A gas-tight incubator drum holds a dish carousel on an upright shaft. This part closes its top. Datum: the shaft's axis; the drum's mouth lies toward -x.

- The drum wall is 1.2 mm thick. Inside, it is a half circle of 310 mm radius, continued by straight sides at y = ±310 mm to the mouth at x = -301 mm. There a flat 1.9 mm flange stands round the mouth, and this part's straight edge meets it.
- The shaft, 15.9 mm thick, is put in from above. Its upper bearing sits on top over a rubber gasket, on M5 studs at y = ±19 mm.
- An 80 mm square fan hangs inside on four 7.1 mm posts, 71.5 mm apart. It must miss the carousel, which is 597 mm across.
- The fan's cable and two 95 mm long temperature feelers enter through M12 glands, and miss the carousel too.
- On top, a stiffening channel covers x = ±50 mm, and insulation covers x = ±61 to ±239, y = ±175 mm.
- Inside are moist gas at up to 60 °C and at most 500 Pa.
- 100 a year.

The carousel is round and the drum's mouth is square, so two corners beside the mouth stay free. The fan goes into one of them, centred at x = -256, y = -263 mm. Its nearest corner is 311 mm from the axis and the disc reaches 299 mm, which leaves 12 mm. The holes for its welded posts are 7.3 mm wide: at 7.1 mm, the posts' own size, a hole cut slightly small wouldn't take its post. The weld closes the 0.1 mm left all round. The feelers' gland holes, 12.3 mm wide, are near the same corner, past the disc's edge and outside the insulation. The fan's cable enters above its middle.

The outline follows the outside of the drum wall, at 311.2 mm, so the sheet lies on the wall's edge and is welded round it. Its straight edge is welded to the mouth's flange. A 17 mm hole in the middle lets the 15.9 mm shaft through from above; gasket and bearing then cover it.

It is a flat laser blank of 1.9 mm stainless 304, passivated after welding. At 500 Pa the gas lifts it with 0.34 m² x 500 = 170 N. Without the channel it would bow by at most 0.0041 x 0.0005 x 615⁴/121,000 = 2.4 mm. The sum leaves out the sheet's stretching, which counts once the bow passes half the thickness and keeps it below 2.4 mm.

The part in build123d (millimetres):

```python
"""Drum roof."""

from build123d import *

SHELL_T = 1.9
LINER_T = 1.21
STUD_HOLE = 5
GLAND_HOLE = 12.3
STANDOFF_HOLE = 7.3  # for 7.1 posts
FRAME_HALF = 571
DRUM_X = 880
DRUM_R = 310
DRUM_GAP = 4
MOUTH = DRUM_X - FRAME_HALF - 2 * SHELL_T - DRUM_GAP
CUP_STUDS = [(0, -19), (0, 19)]
FAN_HOLES = 71.5
CUT = Mode.SUBTRACT


def on(frame, points, height=0):
    return [frame * Pos(u, v, height) for u, v in points]


def each(frames, places):
    return [frame * place for frame in frames for place in places]


HERE = Location()
DRUM_FAN, FAN_POSTS = Pos(-256, -263), GridLocations(FAN_HOLES, FAN_HOLES, 2, 2).local_locations
ROOF_HOLES = [DRUM_FAN, Pos(-275, -195), Pos(-280, -165)]


def pierce(where, d, reach=7):
    with Locations(*where):
        Cylinder(d / 2, 2 * reach, mode=CUT)


def drum_outline(r, mouth=MOUTH):
    with BuildSketch() as outline:
        with BuildLine():
            Polyline((0, r), (-mouth, r), (-mouth, -r), (0, -r))
            ThreePointArc((0, -r), (r, 0), (0, r))
        make_face()
    return outline.sketch


def make_drum_plate():
    with BuildPart() as plate:
        with BuildSketch():
            add(drum_outline(DRUM_R + LINER_T))
        extrude(amount=-SHELL_T)
        pierce(on(HERE, CUP_STUDS), STUD_HOLE)
    return plate.part


with BuildPart() as roof:
    add(make_drum_plate())
    pierce([HERE], 17)
    pierce(each([DRUM_FAN], FAN_POSTS), STANDOFF_HOLE)
    pierce(ROOF_HOLES, GLAND_HOLE)

result = roof.part
```
